A pipette's volume counter needs a cover that carries a clear polycarbonate lens and keeps a calibration switch in place. Heights are from the handle's foot, depths forward from the plunger axis.

- **Handle:** its outside lies at 22.4 mm depth at 45 mm up, and 22.9 mm at 70 mm; the cover continues it. The cover lies in a recess 1.6 mm deep, from 26 to 75 mm up and back to 15.1 mm depth on the flanks. Behind is a window 11 mm wide, 29.5 to 71.5 mm up. Springy bridges form its ends, with inner faces at 18.3 mm depth below and 20.3 mm above.
- **Figures:** 36.5 to 57.5 mm up, on drums reaching 18.3 mm depth.
- **Switch:** its plate faces forward at 19.4 mm. A nub 3 mm wide and 2 mm high reaches 22 mm depth and slides between 62 and 66 mm up. The cover ends its travel, and fingers must not move it by accident.

It sees steam at 121 °C and ethanol. Make 10,000 a year.

The lens is polycarbonate, so the cover is too, in a steam-resistant grade: the two can then be welded. It is an injection moulding 1.6 mm thick, gated on a stud inside, which leaves the visible face clean.

- **Lens opening:** it narrows outward at 8° a side, so the lens goes in from behind and cannot come out forward. At the outer face it is still 21.2 mm high, enough for 21 mm of figures.
- **Hooks:** one at each end of the window, 4 mm wide. Each catches 0.5 mm behind a bridge. They are too short to bend, so the handle's bridges do the yielding.
- **Switch slot:** 4.05 mm high for a 2 mm nub, which leaves the 2 mm of travel. The nub ends about 0.8 mm below the surface, so a key reaches it but a passing finger does not push it.
- **Ribs:** two ribs stand 0.15 mm in front of the switch plate and keep it from tipping out.

CAD program (CadQuery, mm):

```python
"""Counter cover."""

from math import cos, pi, radians, sin, tan
import cadquery as cq

DRAFT = 0.6
SWITCH_TRAVEL = 2
HANDLE_ROWS = [  # the handle's back (x, z), front (x, z), half width; the upper rows fan out into its finger hook
    ((-14.6, 0), (14.2, 0), 13.2), ((-15.4, 9), (16.3, 9), 13.4), ((-14.7, 20), (19, 20), 13.4), ((-15, 32), (21.3, 32), 13.5),
    ((-15.4, 45), (22.4, 45), 13.6), ((-15.4, 58), (22.8, 58), 13.7), ((-14.8, 70), (22.9, 70), 13.7), ((-14.1, 80), (23, 82), 13.7),
    ((-14.2, 86), (22.8, 93), 13.7), ((-15.2, 90), (18, 104), 13.6), ((-16.8, 92.7), (7, 110), 13.3), ((-19, 94.6), (-7, 110), 12),
    ((-22, 95.8), (-18.5, 106.8), 10.5), ((-26, 96.3), (-27, 103.6), 9.3), ((-30, 95.6), (-33, 99.2), 8.3),
    ((-33, 93), (-36.3, 94.3), 7), ((-34.3, 90.3), (-37, 90.8), 5), ((-35.2, 89.2), (-36.4, 89.3), 2.5)]
FULLNESS = 2.2
COVER_EDGE = [(24, 75.4), (18.5, 74.5), (16.4, 70), (15.2, 50), (16.2, 31), (18, 27), (22, 26)]
COVER_T = 1.6
WINDOW_Z = 50.5
WINDOW_H = 42
COVER_STUD = cq.Vector(COVER_EDGE[3][0], -4, 33)  # takes the gate
COVER_HOOKS, COVER_HOOK_W = [(1, 20.2, 21.5), (-1, 18.1, 19.25)], 4  # end of the window, x of the catch and of the hook's root
LENS_X, LENS_Z, LENS_H, LENS_W = 19.5, 47, 22, 7
SLOT_Z, NUB_W, NUB_H = 64, 3, 2
READING = [0, 0, 4, 0]  # a figure for each of the counter's drums, from the lowest up
WHEEL_Z = 35.5
WHEEL_H = 6
SHELF_Z = WHEEL_Z + len(READING) * WHEEL_H + 0.25
SWITCH_X = 18
SWITCH_T = 1.4


def across(*points, width=60):
    """Extrudes an outline to both sides of its plane."""
    return cq.Workplane("XZ").polyline(points).close().extrude(width / 2, both=True)


def oval(plane, reach, half, fullness):
    """An oval section about the plane's origin; fullness 2 is an ellipse."""
    points = []
    for k in range(24):
        c, s = cos(k * pi / 12), sin(k * pi / 12)
        r = (abs(c) ** fullness + abs(s) ** fullness) ** (-1 / fullness)
        points.append(plane.toWorldCoords((-reach * r * c, -half * r * s, 0)))
    edge = cq.Edge.makeSpline(points, periodic=True, parameters=list(range(25)))
    return cq.Wire.assembleEdges([edge])


def flowing(rows, fullness, inset=0):
    """A smooth body through sections that each span two points of the side outline."""
    sections = []
    for (x0, z0), (x1, z1), half in rows:
        span = cq.Vector(x1 - x0, 0, z1 - z0)
        middle = cq.Vector((x0 + x1) / 2, 0, (z0 + z1) / 2)
        plane = cq.Plane(middle, span, span.cross(cq.Vector(0, 1, 0)))
        sections.append(oval(plane, span.Length / 2 - inset, half - inset, fullness))
    return cq.Workplane(obj=cq.Solid.makeLoft(sections))


def cover_outline():
    return (
        cq.Workplane("XZ")
        .moveTo(*COVER_EDGE[0])
        .spline(COVER_EDGE[1:3], tangents=[(-1, -0.05), (-0.12, -1)], includeCurrent=True)
        .threePointArc(COVER_EDGE[3], COVER_EDGE[4])
        .spline(COVER_EDGE[5:], tangents=[(0.11, -1), (1, -0.1)], includeCurrent=True)
        .lineTo(45, COVER_EDGE[-1][1] - 2)
        .lineTo(45, COVER_EDGE[0][1] + 2)
        .close()
        .extrude(30, both=True)
    )


def opening(z, width, height, radius, taper):
    """A rounded, tapered opening through the front of the cover."""
    outline = cq.Sketch().rect(width, height).vertices().fillet(radius)
    return cq.Workplane("YZ", origin=(LENS_X, 0, z)).placeSketch(outline).extrude(4, taper=taper)


lens_seat = opening(LENS_Z, LENS_W, LENS_H, 1.2, 8)
switch_slot = opening(SLOT_Z, NUB_W + 0.8, NUB_H + SWITCH_TRAVEL + 0.05, 0.4, DRAFT)

cover = (
    flowing(HANDLE_ROWS, FULLNESS)
    .intersect(cover_outline())
    .cut(flowing(HANDLE_ROWS[:9], FULLNESS, COVER_T))
    .cut(lens_seat)
    .cut(switch_slot)
)

for way, inner, outer in COVER_HOOKS:  # snap hooks behind the window's ends
    z = WINDOW_Z + way * (WINDOW_H / 2 - 0.05)
    cover = cover.cut(across((inner, z), (outer, z), (outer, z + 7 * way), (inner, z + 7 * way), width=COVER_HOOK_W))
    hook = [(outer + 0.6, 2), (outer, 2), (outer, 0), (inner, 0), (inner, 0.55), (inner - 0.4, 0.55), (inner - 1.8, -0.3), (inner - 1.8, -1.2), (outer + 0.6, -1.25)]
    cover = cover.union(across(*[(x, z + way * h) for x, h in hook], width=COVER_HOOK_W))

rib_h = 1.2
rib_growth = 2 * rib_h * tan(radians(DRAFT))
for y in (-4.8, 4.8):  # ribs keep the switch from tipping out
    rib = (
        cq.Workplane("YZ", origin=(SWITCH_X + SWITCH_T + 0.15, y, SHELF_Z + 1))
        .rect(0.9, 17)
        .workplane(offset=rib_h)
        .rect(0.9 + rib_growth, 17 + rib_growth)
        .loft()
    )
    cover = cover.union(rib)

stud = cq.Solid.makeCone(0.7, 0.7 + 5 * tan(radians(1)), 5, COVER_STUD, cq.Vector(1, 0, 0))
result = cover.union(cq.Workplane(obj=stud))
```
